This pipe takes refrigerant R134a, at up to 10 bar, from the filter drier to the evaporator coil of a refrigerated centrifuge. Positions are in mm from the rotor axis, x right, y back; heights from the base plate's top.

- Coil end: at (230, 28), 123 high, bore 6.2, level and opening forward, 12° toward the right. The coil's turns reach radius 235.
- Drier socket: at (432, −22), mouth upward at 184, bore 6.2, 10 deep.
- Guard ring between them: radius 256 to 262, with a 16 wide slot at y −14, open at the top, floor at 241.
- Deck: underside at 265.
- Hot gas pipe: crosses below at x 400, top at 227.

The pipe is joined to the coil first; then coil and chamber are lowered in together. Foam surrounds it inside the ring, and a 9 mm thick insulating sleeve outside. We need 2,500 a year.

The line has to climb out of the guard ring and come down into a socket that faces up. I bend it from one copper tube, 6 mm outside with a 0.8 mm wall, so the only joints are the brazed ends. Copper bends and brazes easily. At 10 bar the hoop stress is 1 × 4.4 / (2 × 0.8) = under 3 MPa.

The tube enters the coil end and the drier socket by 10 mm each, with 0.1 mm all round for the braze.

From the coil it runs on straight before it turns up, at radius 239 mm. There it clears the coil's turns by about 1 mm; an earlier turn would run into them.

It crosses the ring 250 mm above the base. The sleeve's top is then at 262 mm, 3 mm under the deck. The last leg points straight down, so it drops into the drier's socket as the chamber is lowered.

All three bends are 90° with a 14 mm radius, so one bending tool makes them.

The part in CadQuery (millimetres):

```python
"""Liquid line. x and y are from the rotor axis; z = 0 lies 21 mm below the base plate's top."""

from math import cos, radians, sin
import cadquery as cq


def polar(r, angle):
    return r * cos(radians(angle)), r * sin(radians(angle))


BOWL_R = 226
BOWL_T = 1
COIL_D = 8
COIL_PITCH = 32
COIL_Z = 144
COIL_FROM = 12
COIL_SWEEP = 1428
COIL_LEAD = 20
COIL_R = BOWL_R + BOWL_T + COIL_D / 2
LINE_D, LINE_WALL, LINE_BEND, SOCKET_Z, SOCKET_DEPTH = 6, 0.8, 14, 205, 10
COIL_START = cq.Vector(*polar(COIL_R, COIL_FROM), COIL_Z)
COIL_IN = cq.Vector(*polar(1, COIL_FROM + 90), 0)
KNEE_Z = COIL_Z + COIL_PITCH * COIL_SWEEP / 360
RISER = COIL_START - COIL_IN * 62
DRIER_AT = (432, -22)
SEATED = SOCKET_Z - SOCKET_DEPTH
LIQUID_LINE = [
    COIL_START - COIL_IN * (COIL_LEAD - SOCKET_DEPTH),
    RISER,
    cq.Vector(RISER.x, RISER.y, KNEE_Z),
    cq.Vector(*DRIER_AT, KNEE_Z),
    cq.Vector(*DRIER_AT, SEATED),
]


def bent(points, radius):
    """Wire through the points, with an arc at each right-angled corner."""
    edges = []
    at = points[0]
    for before, corner, after in zip(points, points[1:], points[2:]):
        bend_from = corner + (before - corner).normalized() * radius
        bend_to = corner + (after - corner).normalized() * radius
        edges.append(cq.Edge.makeLine(at, bend_from))
        edges.append(cq.Edge.makeTangentArc(bend_from, corner - bend_from, bend_to))
        at = bend_to
    edges.append(cq.Edge.makeLine(at, points[-1]))
    return cq.Wire.assembleEdges(edges)


path = bent(LIQUID_LINE, LINE_BEND)
d = LINE_D
wall = LINE_WALL

start = cq.Plane(origin=LIQUID_LINE[0], normal=COIL_IN * -1)

result = cq.Workplane(start).circle(d / 2).circle(d / 2 - wall).sweep(path)
```
